A switch under the deck of a wafer cleaner senses by a magnet whether the cover is shut, and this part holds that magnet, of samarium cobalt, 10 in diameter and 5 thick, in the cover and keeps it dry in spray of water, dilute ammonia and peroxide at up to 60 C. It sits on the inside of the cover's PP front wall, in a round recess 15.4 wide and 1 deep; from the middle of the recess's floor, the magnet's centre must lie 2.5 inward, straight above the switch, whose face is 19 lower, while the cover's lower edge is 9 lower. The only load is the magnet's weight of about 3 g, and 40 are needed a year.

The magnet must stay dry without a seal that could age. The block is therefore a blind cup whose mouth faces the wall, and the weld round its rim shuts the magnet in; samarium cobalt bears the weld's heat. That calls for PP, like the wall. PP also leaves the magnet's field alone, where a cup of magnetic steel would draw it away from the switch.

The pocket is 10.1 wide and 5.1 deep, so the magnet drops in with 0.05 a side and lies against the wall, with its centre 2.5 from the recess's floor. Round it 2.45 of plastic remains, and 2.9 behind it.

Outside, the block is 15 in diameter and 8 long. It enters the recess with 0.2 a side, which centres it for welding, and its lowest point stays 9 - 7.5 = 1.5 above the cover's edge. Every face is round or flat, so it is turned from rod.

The part in build123d (millimetres):

```python
"""Magnet block. Welded to the cover's front, it shuts the magnet in, dry.

The origin is the middle of the recess's floor; z lies level in the cover and points inward.
"""

from build123d import *

UP = (0, 0, 1)
MAGNET_BLOCK = (15, 8)
MAGNET_POCKET = (10.1, 5.1)
STANDING = (Align.CENTER, Align.CENTER, Align.MIN)
CUT = Mode.SUBTRACT


def facing(at, way):
    """The place whose z axis points that way."""
    return Location(Plane(at, z_dir=way))


def peg(d, length, way, *starts, mode=Mode.ADD):
    with Locations(*[facing(start, way) for start in starts]):
        Cylinder(d / 2, length, align=STANDING, mode=mode)


def drill(d, depth, way, *starts):
    peg(d, depth, way, *starts, mode=CUT)


with BuildPart() as holder:
    peg(*MAGNET_BLOCK, UP, (0, 0, 0))
    drill(*MAGNET_POCKET, UP, (0, 0, 0))

result = holder.part
```
